The frame of a gas cabinet has four level members, front and rear at its foot and at its top, each between posts that are 38.1 mm deep and stand 1,121.2 mm apart. The foot members hold the cabinet, about 170 kg, down on the 1.5 mm top sheet of the cabinet below, whose rails have M5 threads 223.1 and 1,023.1 mm from the left post and 27.5 mm behind each member's front face; into the front one an 8 mm door bolt also drops by 6 mm, at 657.1 mm from the left and 27.4 mm back. The doors' edges pass 22 mm above the cabinet's base and 22 mm below its roof sheet, the place is a clean room, and 600 members are needed a year.

These members must bolt one cabinet to another and still leave the doors free. I saw them from steel tube 38.1 x 19.05 mm, drill them, weld them between the posts and powder coat the whole frame.

The height leaves 3 mm under the doors. With 5 mm walls the hollow is 9 mm high, so the 5 mm head of an M5 cap screw sits inside, on the bottom wall. A 10 mm hole in the top wall lets the head and key in, and a 5.5 mm hole below passes the shank. Nothing stands up in the doorway.

The door bolt has an 8.5 mm hole in the top wall. As it drops 6 mm, it bears on the full 5 mm of steel.

All four members are drilled alike, though the top ones use none of these holes. That costs a few spare holes and saves two more variants of the bar.

The part in CadQuery (millimetres):

```python
"""Gas rail. Sills and headers are drilled alike."""

import cadquery as cq

CLEAR = 5.5  # clearance drill for M5
SINK = 10  # counterbore for M5


SKIN = 1.52
STRAP = 3.04
TAPPED_WALL = 5  # of the hollow sections that take screws
WIDTH = 1500
X0 = -WIDTH / 2
RAIL = 38.1
GAS_RAIL_HIGH, GAS_WALL = 19.05, 2
DOOR_DEEP, DOOR_GAP = 20, 4
LATCH_PLAY = 0.35
GAS_X1, GAS_POST_W = 425, 25.4
GAS_SILL_X0 = X0 + SKIN + GAS_POST_W
GAS_SILL_X1 = GAS_X1 - SKIN - GAS_POST_W
GAS_SILL_LONG = GAS_SILL_X1 - GAS_SILL_X0
STACK_SCREWS = [(x - GAS_SILL_X0, 27.5) for x in (-500, 300)]  # inside the gas cabinet's sills
GAS_MULLION_X1 = -570
GAS_DOOR_W = (GAS_SILL_X1 - GAS_MULLION_X1 - 3 * DOOR_GAP) / 2
RIGHT_GAS_DOOR_X0 = GAS_MULLION_X1 + 2 * DOOR_GAP + GAS_DOOR_W
SHOOT_D = 8
SHOOT_HOLE = 8.5
SHOOT_INSET = 18
SHOOT_Y = DOOR_DEEP + STRAP + LATCH_PLAY + SHOOT_D / 2
SHOOT_SEAT = (RIGHT_GAS_DOOR_X0 + SHOOT_INSET - GAS_SILL_X0, SHOOT_Y)  # the bolt at the right door's foot drops into the sill


# A length of hollow section
bar = (
    cq.Workplane("XY")
    .box(GAS_SILL_LONG, RAIL, GAS_RAIL_HIGH, centered=False)
    .edges("|X")
    .fillet(GAS_WALL)
)
hollow = (
    cq.Workplane("XY")
    .box(GAS_SILL_LONG, RAIL - 2 * TAPPED_WALL, GAS_RAIL_HIGH - 2 * TAPPED_WALL, centered=False)
    .translate((0, TAPPED_WALL, TAPPED_WALL))
)

# Clearance holes through the lower wall, and the heads' and the bolt's holes through the upper
clearance = cq.Workplane("XY").pushPoints(STACK_SCREWS).circle(CLEAR / 2).extrude(TAPPED_WALL)
upper_wall = cq.Workplane("XY").workplane(offset=GAS_RAIL_HIGH - TAPPED_WALL)
heads = upper_wall.pushPoints(STACK_SCREWS).circle(SINK / 2).extrude(TAPPED_WALL)
shoot = upper_wall.pushPoints([SHOOT_SEAT]).circle(SHOOT_HOLE / 2).extrude(TAPPED_WALL)

result = bar.cut(hollow).cut(clearance).cut(heads).cut(shoot)
```
